Along the outside of each skid beam of a generator set, cables or fuel hoses need a carrier. The beam is 5,300 mm long; from its web's outer face the flanges reach out 93 mm, with 260 mm between them, and the carrier must stay inside that space. Lifting holes of 50 mm, halfway up the web and 500 mm from each beam end, stay open. So does a 50 mm hole for the oil drain hose, its middle 55 mm above the beam's underside and 1,124 mm from one end. Support the lines over at least the middle 3,500 mm. One side takes two 32 mm fuel hoses. The other takes a 28 mm hose, an 8.5 mm cable and a 5.6 mm cable inside, with a 22 mm loom and 15 mm battery cables fastened along the outer edge, where a hand reaches in under the top flange. The beam is welded steel and the engine shakes it. Two a set, 120 a year.

What is wanted is a gutter that can be welded to the web, so I take stock channel in S235, 90 x 45 x 3 mm, laid open side up. It needs only sawing, drilling and deburring. At 90 mm wide it ends 3 mm inside the flange's edge, where the flange shelters it. The 84 mm inside takes two 32 mm hoses side by side.

The length is 3,900 mm. Centred on the beam, it ends 700 mm from each end and so leaves the lifting holes free. It is welded on with its underside 145 mm above the beam's: that is 65 mm over the drain hole's edge, and leaves 90 mm for the hand under the top flange.

Cable ties pass through 6 mm holes every 300 mm, thirteen in a row. One row lies in the outer lip, 21 mm up, for the loom and battery cables. The other is in the floor, 17 mm from the outer edge, for the thin cable. Both trays are drilled alike, so there is one part to stock; on the fuel side the lip holes face the web and stay unused, and the floor holes lie 17 mm from the web. The fuel hoses must not lie loose there, since the engine shakes them: they are pushed against the outer lip, which leaves the floor holes 3 mm clear of them, and at each floor hole a tie goes through the hole, round the tray's outer edge and over both hoses.

Bare 3 mm edges would chafe through a fuel hose or a battery cable, and through the ties, which bear on the outer lip. So once the welded skid is painted, and before any line is laid, U-shaped edging of nitrile rubber, which stands diesel, is glued over the whole outer lip, and over the floor and outer lip at both sawn ends. It is 2 mm thick, so it stays 1 mm inside the flange's edge and leaves the hand 88 of its 90 mm. Behind the lip on the web there is no room for edging: there the weld is carried round the lip's two sawn ends and ground smooth.

CAD program (FreeCAD, mm):

```python
"""Skid tray. The origin is the middle of its underside. The lip holes are on the -y side, which faces outward on the cable side and lies against the web on the fuel side. Rubber edging 2 mm thick, not drawn, is glued over the outer lip and the ends after painting."""

import FreeCAD as App
import Part
from FreeCAD import Vector


def row(first, pitch, count):
    return [first + k * pitch for k in range(count)]


def spread(pitch, count, middle=0):
    return row(middle - pitch * (count - 1) / 2, pitch, count)


TIE_HOLE = 6
SKID_TRAY = (3900, 90, 45, 3)
TRAY_TIES, TRAY_LIP_HOLE_Z = spread(300, 13), 21  # places of both rows along the tray, from its middle; height of the lip's row above the underside
PROBE_LANE = 35

long, wide, high, thick = SKID_TRAY
part = Part.makeBox(long, wide, high, Vector(-long / 2, -wide / 2, 0))
inside = Part.makeBox(long, wide - 2 * thick, high - thick, Vector(-long / 2, -wide / 2 + thick, thick))
part = part.cut(inside)

holes = []
for x in TRAY_TIES:
    holes.append(Part.makeCylinder(TIE_HOLE / 2, thick, Vector(x, 7 - PROBE_LANE, 0), Vector(0, 0, 1)))
    holes.append(Part.makeCylinder(TIE_HOLE / 2, thick, Vector(x, -wide / 2, TRAY_LIP_HOLE_Z), Vector(0, 1, 0)))

result = part.cut(holes).removeSplitter()
Part.show(result)
```
